In a splash-proof hand control, six push buttons share one supply, and this part links their terminals. The terminals are M3 threads in a straight line at 30 mm pitch, counted from the first one, on the undersides of three separate switch blocks. Their pan-head screws are 6 mm long with 5.5 mm heads. A second row of live terminals runs parallel, 22 mm away, and must stay clear. The circuit is fused at 2 A. Five are needed a year, and a technician should be able to take it off with a screwdriver.

One flat strip replaces five short wires and ten crimped ends, and comes off with six screws. Brass conducts well enough and resists damp. At 7 × 0.8 mm, the 150 mm between end terminals has about 2 milliohms, so even 2 A loses only 4 mV.

The 7 mm width backs the whole 5.5 mm screw head and stays more than 15 mm from the heads in the other row. With 0.8 mm of strip under the head, 5.2 mm of screw is left in the thread.

The six holes are 3.4 mm, which lets the three blocks sit a little out of line. The strip ends 4 mm beyond the centres of the outer holes, 158 mm in all, with 2 mm corner radii. It is laser-cut from sheet and needs no bend.

The part in OpenSCAD (millimetres):

```openscad
// Common jumper. The origin lies midway along the strip, so the first terminal's hole is at x = -75.

$fn = 96;

CLEAR = 3.4;  // clearance hole for M3
BUTTON_Y = 29;
BUTTON_PITCH = 30;
JUMPER_W = 7;
JUMPER_T = 0.8;
BUTTONS = [for (k = [0:5]) BUTTON_Y + k * BUTTON_PITCH];
BLOCKS = [for (k = [0:2]) BUTTON_Y + (2 * k + 0.5) * BUTTON_PITCH];

module strap_outline(length, width, holes) {
    difference() {
        offset(r = 2) square([length - 4, width - 4], center = true);
        for (x = holes)
            translate([x, 0]) circle(d = CLEAR);
    }
}

module jumper_outline() {
    strap_outline(5 * BUTTON_PITCH + 8, JUMPER_W, [for (y = BUTTONS) y - BLOCKS[1]]);
}

linear_extrude(JUMPER_T) jumper_outline();
```
